The jet outlet of a pool cleaner turns by hand in a hole of the body's wall. A ring behind the wall must keep it from coming out, click at every 15 degrees and stop it at 45 degrees each way. Datum: jet axis and the wall's inner face, in mm.

- Outlet's spigot: 45.6 across, with a bead 0.4 high. It has two slots 4 wide, left and right, and a shoulder 0.5 inside the wall. There is 2.7 between shoulder and bead. The outlet can move 0.5 further inward.
- Wall: 2.5 thick. The outlet's hole is 47.5 across. Seven 3.2 holes at radius 28.5, 15 degrees apart, the middle one straight down. At the top, an arc slot 3.8 wide at radius 26; its end centres are 108.5 degrees apart, and it opens into the outlet's hole.
- Fitted from inside by hand, without screws.
- Chlorinated water with some sand. We need 100,000 a year.

Keeper, click spring and end stop can be one flat moulding. Acetal suits it, as it springs well and slides on the wall without grease, though chlorine attacks it slowly.

The body is 2.5 mm thick and fills the gap between shoulder and bead. Its 45.7 mm bore snaps over the bead, and two keys 3.8 mm wide make it turn with the outlet.

An arm 4.5 mm wide runs along the bottom, about 24 mm from its root to a cone-shaped nub at radius 28.5. The nub is 2 mm high, so at least 0.8 mm still enters the holes when the outlet is pushed fully in. At most the arm bends 2 mm, a strain of 1.5 x 2.5 x 2 / 24² = 1.3%.

The stop is a lug in the wall's arc slot, 3 mm wide and 20 degrees between its end centres. That leaves (108.5 - 20) / 2 = 44 degrees each way, and the slot's extra width adds nearly one more.

The model, in CadQuery:

```python
"""Detent ring. The jet axis is z, pointing outward, with y up. z = 0 is the ring's face away from the wall; the wall's inner face lies at z = 3."""

import math
import cadquery as cq

WALL = 2.5
DRAFT = 1
DETENT_R = 28.5
STOP_R = 26
STOP_ARC = 20
SPIGOT_R = 22.8
RING_ARM = 24


def top_slot(z, r, angle, width):
    """A round-ended slot along an arc of radius r, centred on +y."""
    s, c = math.sin(math.radians(angle / 2)), math.cos(math.radians(angle / 2))
    h = width / 2
    ri, ro = r - h, r + h
    return (
        cq.Workplane("XY", origin=(0, 0, z))
        .moveTo(-ro * s, ro * c)
        .threePointArc((0, ro), (ro * s, ro * c))
        .threePointArc((r * s + h * c, r * c - h * s), (ri * s, ri * c))
        .threePointArc((0, ri), (-ri * s, ri * c))
        .threePointArc((-r * s - h * c, r * c - h * s), (-ro * s, ro * c))
        .close()
    )


# spring arm
arm = (
    cq.Workplane("XY")
    .polyline([
        (-RING_ARM - 4, -DETENT_R - 2.5),
        (3, -DETENT_R - 2.5),
        (3, 2 - DETENT_R),
        (-RING_ARM, 2 - DETENT_R),
        (-RING_ARM, -20),
        (-14, -20),
        (-24, -6),
        (-RING_ARM - 4, -14),
    ])
    .close()
    .extrude(WALL)
)

# keys
keys = cq.Workplane("XY").rarray(2 * SPIGOT_R - 1, 1, 2, 1).rect(3, 3.8).extrude(WALL)

# stop lug
lug = top_slot(WALL, STOP_R, STOP_ARC, 3).extrude(3, taper=DRAFT)

# nub
nub = cq.Workplane("XY", origin=(0, -DETENT_R, WALL)).circle(4.4 / 2).extrude(2, taper=40)

ring = (
    cq.Workplane("XY")
    .circle(STOP_R - 0.5)
    .extrude(WALL)
    .union(top_slot(0, STOP_R - 1, STOP_ARC, 7).extrude(WALL))
    .union(arm)
    .cut(cq.Workplane("XY").circle(SPIGOT_R + 0.05).extrude(WALL))
    .union(keys)
    .union(lug)
    .union(nub)
)

result = ring
```
